A robot's wrist bends about an axis that this part carries from one side. Zero is where that axis, y, crosses the forearm's axis, x; to 85 mm from the bending axis the turning wrist fills the space inward of y −54, and beyond that its Ø100 flange, which ends 100 mm out, swings past. The bearing is 70 × 100 × 13, its inner end at y −61, with an 80 × 90 × 5 seal inward of it. A gear of Ø104 turns further out, under a cover seated at y −108 and held by five M4 on Ø138, at 0°, ±75° and ±140° from x. Two pinions run along x at y −89.5, z 20 and y −93, z −24; each has a Ø30 bearing pair, 18 long, from x −201 and a Ø22 × 12 needle cup from x −74. Behind each pair a keeper enters the bore by 2 mm, and centres the gear case. The rear face, at x −203, meets a gear case with four M6 at y −14 and −42, z ±70, and one M8 at y −106. The tool's lead runs along x through a Ø56.5 hole in the gear case, which must stay open. Loads are 180 N m of tilt at the bearing and 500 N m of bending at the rear. The inside holds oil. 300 a year.

Gear mesh decides the layout: main bearing and both pinions sit in one casting, so no joint between pieces can shift them. A356-T6 keeps mass low at the arm's end, and a sand casting round a core suits 300 a year.

The tip is rounded to R76 about the bending axis, which leaves a wall round the Ø122 gear room. The bearing's Ø100 seat is 12.8 mm deep, so its ring stands 0.2 proud and can be clamped; twelve M4 threads surround it. A Ø86 shoulder on the air side stops the oil from pushing the seal out.

Both pinion bores are cut from the rear: Ø30 for the bearing pair, 20 mm deep, then a Ø24 way, then the needle seat, 0.03 under the cup's Ø22. The rear flange is 22 mm thick for the M6 bolts. A sloping pad with four M4 threads closes the hollow behind it with a plate.

The model, in CadQuery:

```python
"""Wrist case. Here the bending axis lies at x 835, so x is 835 more than in the brief; y and z are the same."""

import math
import cadquery as cq

FOREARM_LENGTH = 835
DRAFT = 1
STOCK = 3  # on cast faces that are machined
LEAD_IN = 0.5
CUP_PRESS = 0.03
NIP = 0.2  # a bearing's ring stands so far proud of its seat, so that its clamp bears on it
DRILL_POINT = 140
PITCH = {4: 0.7, 8: 1.25}
TAP_DRILL = {4: 3.3, 8: 6.8}
CLEARANCE = {6: 6.6}
MARK = (3, 1.5)  # zero marks, across and deep: a dot on each side of a joint, in line at 0 degrees

WRIST_BEARING_OUTSIDE, WRIST_BEARING_WIDTH = 100, 13
PINION_BEARING_OUTSIDE, PINION_BEARING_WIDTH = 30, 9
WRIST_NEEDLE_BORE, WRIST_NEEDLE_OUTSIDE, WRIST_NEEDLE_WIDTH = 16, 22, 12
WRIST_SEAL_OUTSIDE, WRIST_SEAL_WIDTH = 90, 5
KEEPER_SPIGOT = 2
THRUST_END = KEEPER_SPIGOT + 2 * PINION_BEARING_WIDTH
GEAR_CASE_THICK = 40
FOREARM_FRONT = 592
GEAR_CASE_FRONT = FOREARM_FRONT + GEAR_CASE_THICK
FOREARM_HALF = [(0, 78), (-92, 76), (-102, 60), (-118, 24)]  # half of the section that forearm, gear case and wrist case share
COVER_SCREW_LINE = 70
GUIDE_TUBE_D = 56
J5_PINION_AT = (-89.5, 20)
J6_PINION_AT = (-93, -24)
WRIST_NEEDLE_AT, PINION_BODY_D = 129, 22  # the heads bend 0.06 at most under the rated load
WRIST_FLANGE_FRONT, WRIST_CASE_INNER, WRIST_CASE_BOSS, WRIST_COVER_SEAT = 654, -58, -55, -108
TIP_RADIUS, TIP_TAIL = 76, (778, 24)
PAD_HALF, PAD_REAR, PAD_SLOPE, PAD_PLATE = 50, -30.5, 16, (86, 86)
J5_BEARING_AT, J5_SEAL_SHOULDER = -61, 86  # the shoulder keeps the seal in against the oil
J5_BEARING_END = J5_BEARING_AT - WRIST_BEARING_WIDTH
DISC_RADIUS = 64
CENTRE = (0, 0)


def across_x(x):
    """A workplane that looks along +x; its sketch coordinates are (y, z)."""
    return cq.Workplane("YZ", origin=(x, 0, 0))


def down(y):
    """A workplane that looks along -y; its sketch coordinates are (x, z)."""
    return cq.Workplane("XZ", origin=(0, y, 0))


def up(y):
    """A workplane that looks along +y; its sketch coordinates are (x, -z)."""
    return cq.Workplane(cq.Plane(origin=(0, y, 0), xDir=(1, 0, 0), normal=(0, 1, 0)))


def polar(d, angles, centre=CENTRE):
    """Points on a circle: at the given angles, or so many evenly spaced and half a step off the axis."""
    if isinstance(angles, int):
        angles = [(k + 0.5) * 360 / angles for k in range(angles)]
    return [(centre[0] + d / 2 * math.cos(math.radians(a)), centre[1] + d / 2 * math.sin(math.radians(a))) for a in angles]


def grid(us, vs):
    return [(u, v) for u in us for v in vs]


def mirrored(half):
    """A whole outline from its upper half."""
    return [*half, *[(u, -v) for u, v in reversed(half) if v]]


def oblongs(centres, width, height, radius):
    """Rectangles with round corners."""
    return cq.Sketch().push(centres).rect(width, height).reset().vertices().fillet(radius)


def turned(workplane, points, *line):
    """Round tools, one at each point, from a half section (radius, depth along the workplane's normal)."""
    tool = cq.Workplane("XZ").polyline([(0, 0), *line]).close().revolve(360, (0, 0, 0), (0, 1, 0)).val()
    return workplane.pushPoints(points).eachpoint(lambda loc: tool.moved(loc), True)


def drill_end(d, depth):
    return (0, depth + d / 2 / math.tan(math.radians(DRILL_POINT / 2)))


def drilled(workplane, points, d, depth):
    """Blind holes with a drill point."""
    return turned(workplane, points, (d / 2, 0), (d / 2, depth), drill_end(d, depth))


def tap_depths(m, engaged):
    """Depths of thread and drill for screws that go in by so much."""
    thread = math.ceil(2 * (engaged + 1.5 * PITCH[m]) + 0.2) / 2
    return thread, math.ceil(2 * (thread + 1.5 * PITCH[m]) + 0.2) / 2


def tapped(workplane, points, m, engaged):
    """Blind threads for screws that go in by so much."""
    thread, depth = tap_depths(m, engaged)
    d = TAP_DRILL[m]
    return turned(workplane, points, (m / 2, 0), (m / 2, thread), (d / 2, thread), (d / 2, depth), drill_end(d, depth))


WRIST_BOLT_POINTS = grid((-14, -42), (-COVER_SCREW_LINE, COVER_SCREW_LINE))
WRIST_TIE_AT = (-106, 0)
WRIST_SHAFTS_AT = [J5_PINION_AT, J6_PINION_AT]
J5_AT = (FOREARM_LENGTH, 0)
WRIST_COVER_POINTS = [*polar(138, [-75, 0, 75], J5_AT), *polar(138, [-140, 140], J5_AT)]
CLAMP_RING_POINTS = polar(110, 12, J5_AT)
J5_SEAL_AT = J5_BEARING_AT + WRIST_SEAL_WIDTH
J5_MARK_RADIUS = DISC_RADIUS + 4
PAD_COS, PAD_SIN = math.cos(math.radians(PAD_SLOPE)), math.sin(math.radians(PAD_SLOPE))
PAD_CENTRE = PAD_PLATE[0] / 2 + 6
PAD_FACE = cq.Plane(
    origin=(WRIST_FLANGE_FRONT + PAD_CENTRE * PAD_COS, PAD_REAR - PAD_CENTRE * PAD_SIN, 0),
    xDir=(PAD_COS, -PAD_SIN, 0),
    normal=(PAD_SIN, PAD_COS, 0),
)


def tip_outline(workplane, more=0):
    """Two circles and the tangents between them."""
    a, ra, b, rb = FOREARM_LENGTH, TIP_RADIUS + more, TIP_TAIL[0], TIP_TAIL[1] + more
    c = (ra - rb) / (a - b)
    s = math.sqrt(1 - c * c)
    return (
        workplane.moveTo(a - ra * c, -ra * s)
        .threePointArc((a + ra, 0), (a - ra * c, ra * s))
        .lineTo(b - rb * c, rb * s)
        .threePointArc((b - rb, 0), (b - rb * c, -rb * s))
        .close()
    )


def wrist_case_skin():
    rear, half, (_, shoulder, side, crest) = GEAR_CASE_FRONT - STOCK - 2, TIP_RADIUS + 0.8, FOREARM_HALF

    def section(x, *roof):
        points = mirrored([(WRIST_CASE_INNER, half), shoulder, *roof])
        sketch = cq.Sketch().polygon([*points, points[0]])
        sketch = sketch.vertices("not(<X or >X)").fillet(8).reset().vertices("<X").fillet(5).reset()
        return sketch.moved(cq.Location(cq.Vector(0, 0, x)))

    low = (side[0] + 3, side[1]), (WRIST_COVER_SEAT - 2, crest[1])
    skin = (
        cq.Workplane("YZ")
        .placeSketch(section(rear, side, crest), section(760, side, crest), section(800, *low), section(FOREARM_LENGTH - 3, *low))
        .loft(ruled=True)
    )
    tip = tip_outline(down(WRIST_CASE_INNER), 0.6).extrude(WRIST_CASE_INNER - WRIST_COVER_SEAT + STOCK, taper=DRAFT)

    front = WRIST_FLANGE_FRONT + STOCK
    flange = (
        up(WRIST_CASE_INNER)
        .placeSketch(oblongs([((rear + front) / 2, 0)], front - rear, 2 * half, 3))
        .extrude(-3 - WRIST_CASE_INNER, taper=DRAFT)
    )
    boss = up(WRIST_CASE_INNER).pushPoints([J5_AT]).circle(56).extrude(WRIST_CASE_BOSS + STOCK - WRIST_CASE_INNER, taper=10)

    wedge_rear, wedge_front = WRIST_FLANGE_FRONT - 4, 770
    wedge = (
        up(WRIST_CASE_INNER)
        .placeSketch(oblongs([((wedge_rear + wedge_front) / 2, 0)], wedge_front - wedge_rear, 2 * PAD_HALF, 3))
        .extrude(PAD_REAR + 4 - WRIST_CASE_INNER, taper=2)
        .cut(cq.Workplane(PAD_FACE).rect(300, 300).extrude(100))
    )
    guide_tube = across_x(rear - 1).circle((GUIDE_TUBE_D + 1) / 2).extrude(front + 1 - (rear - 1))
    return skin.union(tip).union(flange).union(boss).union(wedge).cut(guide_tube)


case = wrist_case_skin()
case = case.cut(down(-10).placeSketch(oblongs([(701, 0)], 58, 58, 8)).extrude(60))  # behind the pad plate

# cover seat, and the seats of bearing and seal on the bending axis
floor = J5_BEARING_END + NIP
bearing, seal, shoulder = WRIST_BEARING_OUTSIDE / 2, WRIST_SEAL_OUTSIDE / 2, J5_SEAL_SHOULDER / 2
j5_bore = (
    cq.Workplane("XY", origin=(FOREARM_LENGTH, 0, 0))
    .polyline([
        (0, WRIST_COVER_SEAT),
        (61, WRIST_COVER_SEAT),
        (61, floor),
        (bearing + LEAD_IN, floor),
        (bearing, floor + LEAD_IN),
        (bearing, J5_BEARING_AT),
        (seal + LEAD_IN, J5_BEARING_AT),
        (seal, J5_BEARING_AT + LEAD_IN),
        (seal, J5_SEAL_AT),
        (shoulder, J5_SEAL_AT),
        (shoulder, WRIST_CASE_BOSS),
        (58, WRIST_CASE_BOSS),
        (58, WRIST_CASE_BOSS + STOCK),
        (0, WRIST_CASE_BOSS + STOCK),
    ])
    .close()
    .revolve(360, (0, 0, 0), (0, 1, 0))
)
case = (
    case.cut(tip_outline(down(WRIST_COVER_SEAT), 1.5).extrude(WRIST_COVER_SEAT - FOREARM_HALF[-1][0] + 1))
    .cut(j5_bore)
    .cut(tapped(up(WRIST_COVER_SEAT), WRIST_COVER_POINTS, 4, 7))
    .cut(tapped(up(floor), CLAMP_RING_POINTS, 4, 9))
    .cut(drilled(down(WRIST_CASE_INNER), [(FOREARM_LENGTH, J5_MARK_RADIUS)], *MARK))
)

# flange: seats for the bolts' heads, and the face to the gear case
bolt_seats = oblongs([(WRIST_FLANGE_FRONT + 12, s * 76) for s in (-1, 1)], 24, 44, 9.5)
case = (
    case.cut(down(-2).placeSketch(bolt_seats).extrude(-2 - (WRIST_CASE_INNER + 4)))
    .cut(across_x(GEAR_CASE_FRONT).rect(250, 170).extrude(-2 * STOCK))
    .cut(
        across_x(GEAR_CASE_FRONT)
        .pushPoints(WRIST_BOLT_POINTS)
        .circle(CLEARANCE[6] / 2)
        .extrude(WRIST_FLANGE_FRONT - GEAR_CASE_FRONT)
    )
    .cut(tapped(across_x(GEAR_CASE_FRONT), [WRIST_TIE_AT], 8, 15))
)

# pinion shafts
pinion = PINION_BEARING_OUTSIDE / 2
thrust_face = GEAR_CASE_FRONT + THRUST_END
cup_end = WRIST_NEEDLE_AT + WRIST_NEEDLE_WIDTH - THRUST_END
case = (
    case.cut(
        turned(
            across_x(GEAR_CASE_FRONT),
            WRIST_SHAFTS_AT,
            (pinion + LEAD_IN, 0),
            (pinion, LEAD_IN),
            (pinion, THRUST_END),
            (0, THRUST_END),
        )
    )
    .cut(drilled(across_x(thrust_face), WRIST_SHAFTS_AT, PINION_BODY_D + 2, WRIST_NEEDLE_AT - THRUST_END - 1))
    .cut(drilled(across_x(thrust_face), WRIST_SHAFTS_AT, WRIST_NEEDLE_OUTSIDE - 0.5, cup_end + LEAD_IN))
    .cut(drilled(across_x(thrust_face), WRIST_SHAFTS_AT, WRIST_NEEDLE_OUTSIDE - CUP_PRESS, cup_end))
    .cut(
        across_x(thrust_face)
        .pushPoints(WRIST_SHAFTS_AT)
        .circle((WRIST_NEEDLE_BORE + 2) / 2)
        .extrude(WRIST_NEEDLE_AT + 8)
    )
)

# threads in the pad
pad_thread, pad_depth = tap_depths(4, 7)
for d, depth in ((4, pad_thread), (TAP_DRILL[4], pad_depth)):
    case = case.cut(
        cq.Workplane(PAD_FACE).rarray(PAD_PLATE[0] - 12, PAD_PLATE[1] - 12, 2, 2).circle(d / 2).extrude(-depth)
    )

result = case
```
